Thirty-four battery cells stand in two rows of 17 inside a steel case. Something at their feet must keep the rows in place sideways.

- Each cell is 70 mm wide. The rows' centrelines are 78 mm apart, and a row is nominally 475 mm long.
- Foam pads press the rows lengthwise. A row may come out 5 mm longer or shorter, and only the pads may press it.
- The case is 167 mm wide inside and 492 mm long between its rear end and the partition ahead of the cells.
- The cells stand on an insulating sheet, 160 mm wide, to which this part can be fixed.
- With the battery on its side, a row pushes sideways with 58 N.
- The cans may be live, up to 124 V in all when charged, and fire must not spread along this part.

Live cans in a steel case need an insulator that does not feed a fire, so the frame is V0 polycarbonate. It is a flat sheet, 2 mm thick, milled with a 2 mm cutter and glued to the sheet under the cells. A laser would char the edges of polycarbonate, and char conducts. That height is enough to catch their feet.

Two windows, 70.8 mm wide, give each row 0.4 mm of play on either side. Between them stays a rib of 7.2 mm, and outside them rails of 5.6 mm. The 58 N of a row is spread along the whole rail.

Each window is 485 mm long, 5 mm more than the row at each end. Even a row that is 5 mm too long then stays clear, and only the foam presses it. End strips of 2.5 mm hold the frame together while it is handled. Outside it measures 160 × 490 mm, so it drops into the case with 1 mm to spare at each end.

CAD program (CadQuery, mm):

```python
"""Cell frame."""

import cadquery as cq

SIDES = (1, -1)
cell_size = (70, 27, 94)
cell_rows = 17
separator_t = 1
cell_x = 39
liner_t = 2
cell_pitch = cell_size[1] + separator_t
cells_long = cell_rows * cell_pitch - separator_t
cells_wide = 2 * cell_x + cell_size[0]
row_play, frame_end = 5, 2.5  # at each end of the cell frame: a row may be 5 over or under in all, and only the end pads press it

windows = (
    cq.Workplane("XY")
    .pushPoints([(s * cell_x, 0) for s in SIDES])
    .rect(cell_size[0] + 0.8, cells_long + 2 * row_play)
    .extrude(liner_t)
    .edges("|Z")
    .fillet(1)
)

frame = (
    cq.Workplane("XY")
    .rect(cells_wide + 12, cells_long + 2 * (row_play + frame_end))
    .extrude(liner_t)
    .edges("|Z")
    .fillet(3)
    .cut(windows)
)

result = frame
```
